A Mecanum wheel rolls on eight free-turning rollers set at 45° around its rim. This part is the running surface of one roller.

- The wheel's outline must stay round at 203 mm radius. The roller's axis passes 159 mm from the wheel's axis.
- Neighbouring rollers are 45° apart, and each must take over before the last one leaves the floor.
- The steel core is 209 mm long, 64 mm in diameter at the middle and falls in an arc to 45.6 mm at the ends. It has eight grooves, 3 mm wide and 1.5 mm deep, at ±9, ±27, ±45 and ±63 mm from the middle.
- Load: 14.7 kN on one roller, with drive and braking forces across and along it.
- Painted or bare concrete, some oil, 5 to 40 °C.
- 640 a year.

The round outline fixes the barrel. Its radius at the middle is 203 − 159 = 44 mm, and it falls in an arc to 28.8 mm at the ends. Over the full 209 mm it covers 46.4° of the rim, so neighbours overlap by 1.4°.

That leaves 12 mm of tread at the middle and 6 mm at the ends. Such a thin layer under 14.7 kN needs a hard, tough elastomer. I choose hot-cured NDI polyurethane rubber of 92 Shore A, which also withstands oil. Contact pressure is roughly 8 MPa, still to be tested, and a long stop under load may leave a flat.

Forces along the roller try to peel the tread off. It is cured directly on the blasted and primed core and fills all eight grooves, so the ridges lock it even where the bond weakens.

The part in build123d (millimetres):

```python
"""Roller tread."""

from build123d import *

ROLLER_R, ROLLER_END_R, ROLLER_HALF = 44, 28.8, 104.5  # each covers 46.4 degrees of the rim, so that they overlap
TREAD, TREAD_KEY, TREAD_KEYS = (12, 6), (3, 1.5), (9, 27, 45, 63)  # thickness at the middle and the ends; grooves that key it to the core


def outline(*corners):
    """A sketch through corners (x, y) or (x, y, radius)."""
    points = [c[:2] for c in corners]
    turning = sum(a[0] * b[1] - a[1] * b[0] for a, b in zip(points, points[1:] + points[:1]))
    with BuildSketch() as sketch:
        Polygon(*(points if turning > 0 else points[::-1]), align=None)
        for x, y, radius in (c for c in corners if len(c) == 3):
            fillet(sketch.vertices().sort_by_distance((x, y, 0))[0], radius)
    return sketch.sketch


def between(x0, x1, y0, y1):
    return [(x0, y0), (x1, y0), (x1, y1), (x0, y1)]


def barrel_section(under=(0, 0)):
    """The arc keeps the wheel's outline round."""
    middle, end = ROLLER_R - under[0], ROLLER_END_R - under[1]
    with BuildSketch(Plane.XZ) as sketch:
        with BuildLine():
            arc = ThreePointArc((end, -ROLLER_HALF), (middle, 0), (end, ROLLER_HALF))
            Polyline(arc @ 1, (0, ROLLER_HALF), (0, -ROLLER_HALF), arc @ 0)
        make_face()
    return sketch.sketch


CORE_R, CORE_CROWN = ROLLER_R - TREAD[0], ROLLER_R - TREAD[0] - ROLLER_END_R + TREAD[1]
CORE_GROOVES = [(s * z, round(CORE_R - CORE_CROWN * (z / ROLLER_HALF) ** 2 - TREAD_KEY[1], 1)) for s in (-1, 1) for z in TREAD_KEYS]  # z, radius of the floor


def core_section(grooves=CORE_GROOVES):
    section = barrel_section(TREAD)
    for z, floor in grooves:
        section -= Plane.XZ * outline(*between(floor, ROLLER_R, z - TREAD_KEY[0] / 2, z + TREAD_KEY[0] / 2))
    return section


with BuildPart() as part:
    revolve(barrel_section())
    revolve(core_section(), mode=Mode.SUBTRACT)

result = part.part
```
